The tilting cradle of a motion table is balanced by weights that users add or remove on site. This is the finest step.
- It should add 30 to 36 kg mm about the tilt axis, screws included, when its underside is 97 mm above that axis.
- It may also sit on another weight, with its underside at 122. Nothing may then swing beyond 155 mm from the axis.
- It bolts onto a bar 22 mm wide with two M6 threads: one at the bar's middle, the other 24 mm along it.
- It turns upside down at up to 300 deg/s, and must not loosen or catch a sleeve.
- Handled often, in dust and damp.
- Two per machine, 80 a year.

Density settles the material. In aluminium the same moment would take a block some 60 mm tall, which on the taller stack would reach over 180 mm from the axis, far outside the swing. Mild steel flat bar is heavy, cheap to cut and easily painted.

At 22 x 72 x 25 mm it weighs 0.29 kg. Its middle is then 109.5 above the axis, which gives 32 kg mm, and the two screws bring it to about 33. On the taller stack its upper corners swing at 151 mm.

The width matches the bar below, so the stack has smooth sides. The screw heads sink into counterbores 11 across and 7 deep, and nothing stands up to catch. One hole is central and the other 24 mm along, as the threads require. The outlines of the top and bottom faces have a 1 mm chamfer, for hands and for the paint. Left sharp, the four upright edges and the rims of the holes could scratch a hand or catch a sleeve, so the upright edges have the same 1 mm chamfer and the rims one of 0.3 mm.

CAD program (CadQuery, mm):

```python
"""Short weight."""

import cadquery as cq

CLEARANCE = {3: 3.4, 4: 4.5, 5: 5.5, 6: 6.6, 8: 9.0, 10: 11.0}
BREAK = 0.3  # chamfer of the holes' rims

WEIGHT_THICK, WEIGHT_EDGE = 22, 1
SHORT_WEIGHT = (72, 25)
SHORT_WEIGHT_AT = [(0, 0), (0, 24)]

M6_BORE = (11, 7)  # diameter, depth

weight = (
    cq.Workplane("XY")
    .box(WEIGHT_THICK, *SHORT_WEIGHT, centered=(True, True, False))
    .edges()
    .chamfer(WEIGHT_EDGE)
    .faces(">Z")
    .workplane(origin=(0, 0, 0))
    .pushPoints(SHORT_WEIGHT_AT)
    .cboreHole(CLEARANCE[6], *M6_BORE)
    .faces("<Z or >Z")
    .edges("%CIRCLE")
    .chamfer(BREAK)  # underneath and on top; the heads' seats stay whole
)

result = weight
```
